A copper rod, 16 mm across and water-cooled, runs up through an earthed spindle and feeds RF to a wafer table. Please design the insulation between the two. All of it turns together, in air.

Heights are from the spindle's lower end. The spindle has a 24 mm bore, is 439 mm long, and its lower face is flat out to 38 mm. At 448 mm the rod enters a live boss, 32 mm across.

The rod also draws the table down on its seals. A live M16 nut, 24 mm across flats, pulls against the spindle's lower face through your part, with about 1 kN by estimate. The rod's thread ends at -4 mm. None of that pull may go into the boss by way of your part.

Voltage: 20 A into 900 pF at 13.56 MHz, which is 260 V, or 370 V peak. Quantity: 25 a year.

The part must insulate along the whole spindle and also stand the nut's lasting pull. PTFE would insulate, but it creeps under such a load, so I take PEEK, turned from extruded tube.

The tube is 23.6 mm outside and 17 mm inside. It slides into the spindle with 0.2 mm all round and over the rod with 0.5 mm, and leaves 3.3 mm of solid wall against 370 V.

A flange at the foot, 38 mm across, covers the spindle's flat face. It is 8 mm thick, which keeps the nut 4 mm clear of the thread's end. The nut sits mostly over the bore, so the flange works in shear: 1,000 N / (π x 24 x 8 mm) = 1.7 MPa.

At the top the sleeve ends at 447 mm. That is 8 mm past the spindle, which lengthens the path over the surface, and 1 mm short of the boss, so no pull passes there.

The part in CadQuery (millimetres):

```python
"""Conductor sleeve."""

import cadquery as cq

TABLE_TOP = 1123
TABLE_T = 16
TABLE_LID_T = 4
TABLE_Z = TABLE_TOP - TABLE_T - TABLE_LID_T
CONDUCTOR_D = 16
BOSS_DROP = 7
SPINDLE_Z = 648

sleeve = (
    cq.Workplane("XY", origin=(0, 0, -8))
    .circle(38 / 2)
    .extrude(8)
    .faces(">Z")
    .workplane()
    .circle(23.6 / 2)
    .extrude(TABLE_Z - BOSS_DROP - 1 - SPINDLE_Z)
    .faces("<Z")
    .workplane()
    .hole(CONDUCTOR_D + 1)
)

result = sleeve
```
